A bone-motion sensor hangs from a flat bracket on the left side of a surgical cart, and this hood hides its first hinge and keeps drips off it. Measured from the hinge's vertical axis and the bracket's underside, a round housing 48 mm across hangs 52 mm down, and an 8 mm lead enters it from the rear, 26 mm down; below it a stem 28 mm wide swings 45 degrees either way, and the moving joint on it begins 80 mm down. From a pivot 104 mm down, and 30 mm outward of the axis, the joint's 28 mm arm points forward and rises to 18 degrees above level. The bracket is 35 mm wide at the axis, and has 4.5 mm holes 31 mm inward and 34 mm outward of the axis, with screws from above. It is wiped daily, and 30 are wanted a year.

The shape is a smooth hood open below, wanted 30 times a year, so it is printed in resin with a 2.5 mm wall and painted.

It hangs 66 mm down. That covers the 52 mm housing and stays 14 mm above the moving joint. The arm, fully raised and swung outward, passes only 2.5 mm under the rim, so the hood can't be made deeper. A 49 mm hole in its roof slips over the housing with 0.5 mm all round. The bracket is narrower than the hole, so left open this gap would let drips in at the front and rear. It is closed with a bead of neutral-cure silicone, laid round the top of the housing just before the hood is pushed up, wiped flush outside, and renewed whenever the hood has been off.

In plan it is an egg, 116 mm wide and 129 mm long, with the longer end to the rear, where the lead needs room to curve in. The nearest wall lies almost 36 mm from the axis, outside the swinging stem. The top edge is rounded to wipe clean, at 6 mm outside and 3.5 mm inside. That just covers the inward post, which would break out through a 12 mm rounding by almost 4 mm and leave a ledge that holds dirt.

Two posts, 10 mm across, stand under the roof at the bracket's holes. Each takes a glued brass M4 insert, because threads in printed resin wear out when the hood is taken off for service.

CAD program (CadQuery, mm):

```python
"""Left pod."""

import cadquery as cq

PRINT_WALL = 2.5
KNUCKLE_R = 24
POD_AT, POD_R, POD_TAIL, POD_Z, POD_AXIS_X = (376, -140), 58, (30, 41), (868, 934), 358
POD_BRACKET_Y = -148
CLEAR = {3: 3.4, 4: 4.5, 5: 5.5, 6: 6.6, 8: 9, 10: 11}
INSERT = {3: (4.5, 5), 4: (6, 7)}  # brass inserts in the printed covers: outside, length


def pegs(spots, z, diameter, height):
    """Round pegs that hang down from height z."""
    return cq.Workplane("XY", origin=(0, 0, z)).pushPoints(spots).circle(diameter / 2).extrude(-height)


def pod_shell_screws():
    return [(POD_AXIS_X + dx, 0) for dx in (-31, 34)]


def make_right_pod():
    """An egg-shaped hood over the bone monitor's first hinge; its origin is on the cart's middle, under the bracket."""
    height, x, y = POD_Z[1] - POD_Z[0], POD_AT[0], POD_AT[1] - POD_BRACKET_Y

    def egg(wall):
        r = POD_R - wall
        return (
            cq.Workplane("XY", origin=(0, 0, -height - bool(wall)))
            .moveTo(x - r, y)
            .threePointArc((x, y - r), (x + r, y))
            .ellipseArc(r, sum(POD_TAIL) - wall, 0, 180)
            .close()
            .extrude(height + bool(wall) - wall)
            .faces(">Z")
            .edges()
            .fillet(6 - wall)  # a larger one would bare the inward post
        )

    outside, room = egg(0), egg(PRINT_WALL)
    screws = pod_shell_screws()
    insert_diameter, insert_length = INSERT[4]
    return (
        outside.cut(room)
        .union(pegs(screws, -1, 10, 13))
        # the gap round the housing is sealed with silicone
        .cut(pegs([(POD_AXIS_X, 0)], 0, 2 * KNUCKLE_R + 1, PRINT_WALL + 0.5))
        .cut(pegs(screws, 0, insert_diameter, insert_length))
        .cut(pegs(screws, 0, CLEAR[4], 10))
    )


result = make_right_pod().mirror("YZ")
```
